Spilled microplates must not wet the mains parts of a bench instrument, which lie at x = 208 to 345 and y = 439 to 613 (x from its left side, y from its front, z from the bench), so they need a roof, 150 a year. It rests at z = 112 on supports at (144.5, 402), (208, 402), (320, 580) and (108, 575), inside walls at x = 6 and 354 and y = 626, whose back corners have inside radii of 79 mm on the left and 65 mm on the right, behind a bulkhead at y = 358, beside a deck that ends at x = 129 and y = 530 with its wet top at z = 120, and round a column at x = 154 to 206, y = 358 to 373. A 42 mm square lift motor hangs from it at (174, 402), with a 22 mm pilot and screws on a 31 mm square, and can pull down with 450 N; a 150 x 100 mm controller sits on top at (230, 560) and a cable clip at (305, 470), leads come up from below, and warm air must get out.

A roof protects only if no hole above the mains parts stays open. The air slots are therefore at the back left, more than 110 mm from them, and the 32 mm hole for the leads is in front of the power supply.

Liquid can also run off the deck's side. The sheet's left edge is bent up into a kerb, 1 mm from the deck and 8 mm higher than its top.

The deck's back end has no kerb. What runs off lands on the roof, 5 mm lower, and on a flat sheet what the air slots don't take could spread to the lead hole or over the roof's back edge, 6 mm behind the mains parts. A second kerb keeps this liquid on the slots' side: a rubber strip 8 mm wide and 8 mm high, at x = 139 to 147 from y = 527 to the back edge at y = 619. Bent up from the sheet, it would leave a hole beside it, so it is glued on after coating, without a gap. What still runs over the roof's edge on that side falls at least 69 mm to the left of the mains parts.

The lift motor sets the thickness. In a stall the support at x = 208 carries 209 N, 18.5 mm from the nearest motor screws. Counting only the motor's 42 mm of width less the 22.5 mm pilot hole, 3 mm sheet sees at most 6 x 209 x 18.5 / (19.5 x 9) = 132 MPa, under the yield of 5052-H32, about 190.

The roof is laser-cut, bent and powder coated. A notch clears the column by 1 mm, and small holes take pressed-in standoffs for the controller, an earth stud and a nut for the cable clip. The nut's hole lies above the power supply, so the clip's screw must always be in to close it.

The part in build123d (millimetres):

```python
"""Bay cover. Its origin is on the lift motor's axis at the sheet's underside, (174, 402, 112) in the instrument."""

from math import radians, tan
from build123d import *

X, Y, Z = Vector(1, 0, 0), Vector(0, 1, 0), Vector(0, 0, 1)
DOWN = (Align.CENTER, Align.CENTER, Align.MAX)
CUT = Mode.SUBTRACT
SHEET = 2
PLATE = 10
BACK = 630
BASE_LEFT = 4
BASE_RIGHT = 356
BASE_FRONT = 182
BASE_BACK = BACK - SHEET
BASE_LEFT_R = 81
BASE_RIGHT_R = 67
BOARD_L, BOARD_W, BOARD_T, BOARD_INSET, STANDOFF_H = 150, 100, 1.6, 5, 12
DECK = 120
DECK_T = 8
DECK_RIGHT = 129
DECK_END = 530
UNDER = DECK - DECK_T
BAY_POSTS = [(144.5, 402), (208, 402), (320, 580)]
BEAM_X = 103
MOTOR_HOLES = 31
PILOT_D = 22
LIFT_X = 174
LEAD_Y = 402
COLUMN_LEFT = 154
COLUMN_W = 52
COLUMN_T = 15
COLUMN_Y = 358
BAY_T, KERB_TOP = 3, 128
RUBBER = 8  # width and height of the second kerb
SIDE_X = 126
BAR_X = SIDE_X + PLATE
POD_X = 253
CAP, BUTTON, FLAT, GRUB, TAPPING = "ISO4762", "ISO7380", "ISO10642", "ISO4026", "TAPPING"
PITCH = {3: 0.5, 4: 0.7, 5: 0.8, 6: 1, 8: 1.25}
CLEARANCE = {2.2: 2.9, 2.9: 3.2, 3: 3.4, 4: 4.5, 5: 5.5, 6: 6.6}
CAP_HEAD = {3: 5.5, 4: 7, 5: 8.5, 6: 10}
CLINCH = {3: (4.2, 6.3, 1.5), 4: (5.4, 7.9, 2)}  # shank, body, height


def at(point, up=Z, across=None):
    return Location(Plane(origin=point, x_dir=across, z_dir=up))


def row(up, *points):
    return [at(point, up) for point in points]


def square(pitch, other=None):
    return [Pos(a * pitch / 2, b * (other or pitch) / 2) for a in (-1, 1) for b in (-1, 1)]


def datum(origin, plane=Plane.XY):
    """The plane through a piece's origin, with the machine's coordinates on it."""
    return Plane(plane.z_dir * origin.position.dot(plane.z_dir) - origin.position, plane.x_dir, plane.z_dir)


def within(origin, places):
    return [origin.inverse() * place for place in places]


def outline(*corners):
    """A face from corners (x, y) or (x, y, radius)."""
    with BuildSketch() as s:
        Polygon(*[c[:2] for c in corners], align=None)
        for x, y, radius in (c for c in corners if len(c) == 3):
            fillet(s.vertices().sort_by_distance((x, y, 0))[0], radius)
    return s.sketch


def folded(t, *path):
    """The section of a bent sheet that lies left of path; a corner may give its inside radius, else that is t."""
    points = [Vector(*p[:2]) for p in path]
    sides = [Z.cross(b - a).normalized() for a, b in zip(points, points[1:])]
    right, left = [path[0]], [tuple(points[0] + sides[0] * t)[:2]]
    for corner, point, a, b in zip(path[1:], points[1:], sides, sides[1:]):
        r, turns_left = (*corner, t)[2], a.cross(b).Z > 0
        right.append((*corner[:2], r + t * turns_left))
        left.append((*tuple(point + (a + b) * (t / (1 + a.dot(b))))[:2], r + t * (not turns_left)))
    return outline(*right, path[-1], tuple(points[-1] + sides[-1] * t)[:2], *reversed(left))


def bore(places, d, depth):
    with Locations(*places):
        Cylinder(d / 2, depth, align=DOWN, mode=CUT)


def drill(places, d, depth):
    bore(places, d, depth)
    with Locations(*[place * Pos(0, 0, -depth) for place in places]):
        Cone(0, d / 2, d / 2 / tan(radians(59)), align=DOWN, mode=CUT)


def tap(places, m, depth):
    """A blind thread, with the tap drill's hole and point below it."""
    bore(places, m, depth)
    drill(places, m - PITCH[m], depth + 3 * PITCH[m])


class Screws:
    """Like screws. Places are where the heads bear, grip is what they pass before their thread, sunk the depth of the counterbore."""
    every = {}

    def __init__(self, name, kind, m, length, grip, places, sunk=0):
        self.name, self.kind, self.m, self.length, self.grip, self.places, self.sunk = name, kind, m, length, grip, places, sunk
        self.bought = f"{kind} {'' if kind == TAPPING else 'M'}{m}x{length}"
        self.names = [f"{name}-{k + 1}" for k in range(len(places))]
        self.every[name] = self

    def seats(self, more=0):
        return [place * Pos(0, 0, -self.grip - more) for place in self.places]

    def clear(self, origin):
        places = within(origin, self.places)
        bore(places, CLEARANCE[self.m], self.grip)
        if self.kind == FLAT:
            top = 1.12 * self.m + self.sunk
            with Locations(*[place * Pos(0, 0, self.sunk) for place in places]):
                Cone(0, top, top, align=DOWN, mode=CUT)
        elif self.sunk:
            bore([place * Pos(0, 0, self.sunk) for place in places], CAP_HEAD[self.m] + 1, self.sunk)

    def thread(self, origin, through=None):
        places, depth = within(origin, self.seats()), self.length - self.grip + 1.5
        if self.kind == TAPPING:
            bore(places, 0.8 * self.m, depth)
        elif through:
            bore(places, self.m, through)
        else:
            tap(places, self.m, depth)

    def copies(self):
        screw = make_screw(self.kind, self.m, self.length)
        return [place * screw for place in self.places]


BOARD_AT = Pos(230, 560, UNDER + STANDOFF_H)
BAY_AT = Pos(LIFT_X, LEAD_Y, UNDER)
GROMMETS, GROMMET_D = [at((POD_X, BASE_FRONT + SHEET / 2, 58), -Y), Pos(300, 398, UNDER + BAY_T / 2)], (16, 32)
CLIPS = [at((BAR_X, 440, 250), X, -Y), Pos(305, 470, UNDER + BAY_T)]
BOND_STUDS = [at((100, BASE_BACK, 60), -Y), at((190, 590, UNDER + BAY_T), -Z)]  # earth of base wall and bay cover
BOARD_HOLES = square(BOARD_L - 2 * BOARD_INSET, BOARD_W - 2 * BOARD_INSET)
BAY_SCREWS = Screws("Bay screw", BUTTON, 4, 12, BAY_T, row(Z, *[(x, y, UNDER + BAY_T) for x, y in BAY_POSTS + [(BEAM_X + PLATE / 2, 575)]]))
BOARD_SCREWS = Screws("Board screw", CAP, 3, 6, BOARD_T, [BOARD_AT * hole * Pos(0, 0, BOARD_T) for hole in BOARD_HOLES])
LIFT_MOTOR_SCREWS = Screws("Lift motor screw", CAP, 3, 6, BAY_T, [BAY_AT * hole * Pos(0, 0, BAY_T) for hole in square(MOTOR_HOLES)])


def socket(across_flats, top, depth):
    with BuildPart() as p:
        with BuildSketch(Plane.XY.offset(top)):
            RegularPolygon(across_flats / 2, 6, major_radius=False)
        extrude(amount=-depth)
    return p.part


def make_screw(kind, m, length):
    head = {CAP: [(CAP_HEAD.get(m, 0) / 2, 0), (CAP_HEAD.get(m, 0) / 2, m)], GRUB: [], FLAT: [(1.12 * m, 0)],
            BUTTON: [(0.95 * m, 0), (0.87 * m, 0.22 * m), (0.4 * m, 0.55 * m)], TAPPING: [(0.95 * m, 0), (0.95 * m, 0.48 * m), (0.6 * m, 0.83 * m)]}[kind]
    top = head[-1][1] if head else 0
    with BuildPart() as p:
        with BuildSketch(Plane.XZ):
            Polygon((0, -length), (0.38 * m, -length), (m / 2, 0.12 * m - length), (m / 2, -0.62 * m * (kind == FLAT)), *head, (0, top), align=None)
        revolve(axis=Axis.Z)
        add(socket(m * (0.78 if kind == CAP else 0.55), top, 0.4 * m), mode=CUT)
    return p.part


kerb, right, front, back, notch = DECK_RIGHT + 1, BASE_RIGHT - 4, COLUMN_Y + 1, BASE_BACK - 9, COLUMN_Y + COLUMN_T + 1
left, kerb_end = kerb + 3 * BAY_T, DECK_END - BAY_T
with BuildPart() as p:
    with BuildSketch(datum(BAY_AT)):
        add(outline((left, front), (COLUMN_LEFT - 1, front, 2), (COLUMN_LEFT - 1, notch, 1), (COLUMN_LEFT + COLUMN_W + 1, notch, 1),
                    (COLUMN_LEFT + COLUMN_W + 1, front, 2), (right, front, 2), (right, back, BASE_RIGHT_R), (BASE_LEFT + 4, back, BASE_LEFT_R),
                    (BASE_LEFT + 4, DECK_END + 1, 2), (left, DECK_END + 1, 1)))
        with Locations((68, 568)), GridLocations(9, 0, 6, 1):
            SlotOverall(56, 4, rotation=90, mode=CUT)  # air outlets, left of the support at x = 108, where nothing electric lies below
        with Locations(tuple(GROMMETS[1].position)[:2]):
            Circle(GROMMET_D[1] / 2, mode=CUT)
    extrude(amount=BAY_T)
    with BuildSketch(datum(BAY_AT, Plane.XZ).offset(LEAD_Y - kerb_end)):
        add(folded(BAY_T, (kerb, KERB_TOP), (kerb, UNDER), (left + 1, UNDER)))  # keeps the deck's spills off it
    extrude(amount=kerb_end - front)
    with BuildSketch(datum(BAY_AT).offset(BAY_T)):
        add(outline((left, kerb_end), (left + RUBBER, kerb_end), (left + RUBBER, back), (left, back)))
    extrude(amount=RUBBER)  # a rubber strip, glued on the coated sheet: keeps spills off the deck's end on the slots' side
    bore([Pos(0, 0, BAY_T)], PILOT_D + 0.5, BAY_T)
    BAY_SCREWS.clear(BAY_AT)
    LIFT_MOTOR_SCREWS.clear(BAY_AT)
    bore(within(BAY_AT, CLIPS[1:]), CLINCH[4][0], BAY_T)
    bore(within(BAY_AT, BOARD_SCREWS.seats()), CLINCH[3][0], STANDOFF_H)
    bore(within(BAY_AT, [BOND_STUDS[1] * Pos(0, 0, BAY_T)]), 4, BAY_T)

result = p.part
```
